In a magnetic gripper, four fixed rods guide a plate that moves up and down. Each hangs from a pad with a 16 H7 seat, 9 mm deep and closed at its top but for a 6.2 mm hole. Measured down from the seat's mouth, a lined bush of 16 mm bore and 25 mm length runs between 1.6 and 54.6 mm, and a thin face sheet lies at 56.5 mm. The rod should back this sheet when it is pressed upward, without touching it otherwise. Side load on the plate gives up to 19 N m. On half of the rods a 6 mm pin, 20 mm long, stands 10.5 mm above the closed end of the seat. Oil and iron dust are about. The gripper is built 150 times a year, which makes 600 rods.

The bush wants a hard, smooth, rustproof surface. I turn the rod from stainless 303, grind it and hard chrome it to 15.94 mm, for 0.06 mm of play.

The spigot is 9 mm long and 16.05 mm across, so it presses in 0.05 mm tight and stops on the seat's closed end. It stays unplated. Between spigot and running surface a relief of 15.4 mm, 1.5 mm wide, gives the grinding wheel its run-out. The pin's hole reaches into it, so this is the weakest section: 19 N m gives 19,000 / 350 = 54 MPa.

The rod reaches 56.3 mm down and ends 0.2 mm above the face sheet, which can lean on it when pressed. A 1 mm chamfer there finds the bush.

Every rod has the pin's hole, so all are alike. It is reamed to 5.98 mm for 9.5 mm and drilled to 11 mm.

The model, in CadQuery:

```python
"""Guide rod. The spigot stands up from z = 0; the hole in it takes a locating pin."""

import cadquery as cq

LEAD_IN = 0.5  # chamfer on bores, pilots and edges
BOX_H = 58
FACING_T, FACE_T = 0.5, 2  # rubber, and the stainless sheet that it is stuck to
WALL_Z = FACING_T + FACE_T
BOSS_H = 11
BOSS_WELL = 1
BOSS_SEAT_L = 9
PIN_D, PIN_L, PIN_PROUD = 6, 20, 9.5  # ISO 2338
PIN_PRESS, PIN_REAMING, PIN_RUN_OUT = 0.02, 0.2, 1.5  # of pins and dowels: interference, stock to ream, hole drilled deeper
GUIDE_D, GUIDE_PLAY = 16, 0.06  # the same once the rod is chromed and the bush pressed in; the carrier's dish under full pull takes 0.02 of it
GUIDE_PRESS = 0.05  # of the spigot, which is left unplated
GUIDE_GAP = 0.2  # the rods end this far above the face, and back it when a load is stripped off
GUIDE_Z = BOX_H + BOSS_WELL
GUIDE_L = GUIDE_Z - WALL_Z - GUIDE_GAP
GUIDE_RELIEF_D, GUIDE_RELIEF_W = 15.4, 1.5
GUIDE_NOSE = 1  # chamfer that finds the bush
GUIDE_PIN_DEPTH = PIN_L - PIN_PROUD - (BOSS_H - BOSS_WELL - BOSS_SEAT_L)

rod = (
    cq.Workplane("XY")
    .circle((GUIDE_D + GUIDE_PRESS) / 2)
    .extrude(BOSS_SEAT_L)
    .faces("<Z")
    .workplane()
    .circle(GUIDE_RELIEF_D / 2)
    .extrude(GUIDE_RELIEF_W)
    .faces("<Z")
    .workplane()
    .circle((GUIDE_D - GUIDE_PLAY) / 2)
    .extrude(GUIDE_L - GUIDE_RELIEF_W)
    .faces("<Z")
    .edges()
    .chamfer(GUIDE_NOSE)
)
rod = (
    rod.faces(">Z")
    .workplane()
    .hole(PIN_D - PIN_PRESS, GUIDE_PIN_DEPTH)
    .faces(">Z")
    .workplane()
    .hole(PIN_D - PIN_REAMING, GUIDE_PIN_DEPTH + PIN_RUN_OUT)
    .faces(">Z")
    .edges()
    .chamfer(LEAD_IN)
)

result = rod
```
